Torque enters a strain wave gear from a servo motor's shaft, and this part takes it to a floating coupling. Positions are forward from the coupling ring's rear face.

- Shaft: 8 mm, with a 3 x 3 mm parallel key whose top is 5.2 mm from the axis. The key must not work loose. A spacer and an end screw clamp the part axially.
- Coupling ring: 15.7 mm bore. Two opposite lugs point backward, 3.96 mm wide, 1.8 high, from 7.85 to 10.9 mm radius, and slide 0.3 mm each way.
- The ring, a plug with a 15.6 mm bore and a washer with a 15.2 mm bore stack up to 8.3 mm. They must stay on the part with 0.2 to 0.3 mm of end play.
- Plug and part may lie 0.3 mm off each other's axis.
- Torque up to 1.3 N·m; axial pull backward up to 125 N, estimated.
- Room: from 4 mm behind to 15 in front.
- 10,000 a year, in grease.

A 15 mm neck fits the washer and leaves the plug 0.3 mm of room all round. Behind it, a flange 22 mm across and 2 thick takes the lugs and the axial pull. In front, a groove for a standard 15 mm circlip closes the stack with 0.25 of end play.

I turn it from C45 bar, ream the 8 H7 bore and broach the keyway to 5.4 mm from the axis. That leaves 2.1 mm of steel over it, enough for an M2 set screw to sit sunk and hold the key down. The screw's hole is 1.9 mm from the front face, clear of the groove.

The flange's slots are 4 mm wide and milled right through. They start at 6.1 mm radius, so their 1.1 mm corners end at 7.2, clear of the lugs at full slide. They lie at right angles to the keyway.

CAD program (build123d, mm):

```python
"""Hub. Its front face is at z = 0, 13 mm forward of the coupling ring's rear face, and +z points forward.

The stations named _AT count from the input face of the gear's fixed toothed ring.
"""

from build123d import *

OUTER_RACE_W = 6
INNER_RACE_W = 5
PLUG_SHOULDER_T = 0.6
PLUG_T = INNER_RACE_W + PLUG_SHOULDER_T
SLOT_W = 4
SLOT_CORNER_R = 1.1  # left by a 2 mm end mill
COUPLING_T = 2.1
HUB_D = 15
HUB_BORE = 8  # H7, for the motor shaft, whose spacer and end screw clamp the hub against the cup's pull of up to 125 N
HUB_FLANGE_D = 22
HUB_FLANGE_T = 2
HUB_SLOT_FROM = 6.1  # the slots' round corners clear the lugs at full float
HUB_SLOT_DEPTH = HUB_FLANGE_T + 0.2
KEY_W = 3  # JS9, for a DIN 6885 parallel key 3 x 3
KEYWAY_TOP = 5.4  # from the axis
SET_SCREW_D = 2  # ISO 4026 M2 x 2; it holds the key down, and is set with thread locker
SET_SCREW_BACK = 1.9  # from the hub's face
SET_SCREW_MOUTH_D = 2.6
CLIP_GROOVE_D = 14.3  # DIN 471, 15 mm shaft
CLIP_GROOVE_W = 1.1
END_PLAY = 0.25  # of washer, plug and coupling ring between circlip and flange
CLIP_T = 1
WASHER_T = 0.6
EDGE = 0.3  # lead-in on bores and spigots
FINE_EDGE = 0.2
OUTER_RACE_AT = -0.1
BALLS_AT = OUTER_RACE_AT - OUTER_RACE_W / 2
PLUG_AT = BALLS_AT + INNER_RACE_W / 2
COUPLING_AT = PLUG_AT - PLUG_T
WASHER_AT = PLUG_AT + WASHER_T
CLIP_AT = WASHER_AT + CLIP_T
HUB_AT = 4.7
HUB_NECK_L = HUB_AT - COUPLING_AT + COUPLING_T + END_PLAY
HUB_L = HUB_NECK_L + HUB_FLANGE_T
CLIP_GROOVE_BACK = HUB_AT - CLIP_AT


def corner(sketch, x, y):
    return sketch.vertices().sort_by_distance((x, y, 0))[0]


def hub_section():
    """Half section of the turned hub, as (radius, z)."""
    bore, neck, flange = HUB_BORE / 2, HUB_D / 2, HUB_FLANGE_D / 2
    with BuildSketch() as section:
        Polygon((bore, 0), (bore, -HUB_L), (flange, -HUB_L), (flange, -HUB_NECK_L), (neck, -HUB_NECK_L), (neck, 0), align=None)
        chamfer([corner(section, bore, 0), corner(section, bore, -HUB_L)], EDGE)
        chamfer([corner(section, neck, 0), corner(section, flange, -HUB_L), corner(section, flange, -HUB_NECK_L)], FINE_EDGE)
        with Locations((CLIP_GROOVE_D / 2, -CLIP_GROOVE_BACK)):
            Rectangle(neck, CLIP_GROOVE_W, align=(Align.MIN, Align.MAX), mode=Mode.SUBTRACT)
    return section.sketch


with BuildPart() as hub:
    revolve(Plane.XZ * hub_section(), Axis.Z)
    with BuildSketch():
        Rectangle(KEYWAY_TOP, KEY_W, align=(Align.MIN, Align.CENTER))
    extrude(amount=-HUB_L, mode=Mode.SUBTRACT)
    # Slots for the coupling ring's rear lugs, clear of the keyway
    with BuildSketch(Plane.XY.offset(-HUB_L)):
        with PolarLocations(HUB_SLOT_FROM, 2, start_angle=90):
            RectangleRounded(HUB_FLANGE_D / 2, SLOT_W, SLOT_CORNER_R, align=(Align.MIN, Align.CENTER))
    extrude(amount=HUB_SLOT_DEPTH, mode=Mode.SUBTRACT)
    with Locations(Plane.YZ.offset(HUB_D / 2) * Pos(0, -SET_SCREW_BACK)):
        CounterSinkHole(SET_SCREW_D / 2, SET_SCREW_MOUTH_D / 2, depth=HUB_D / 2, counter_sink_angle=90)

result = hub.part
```
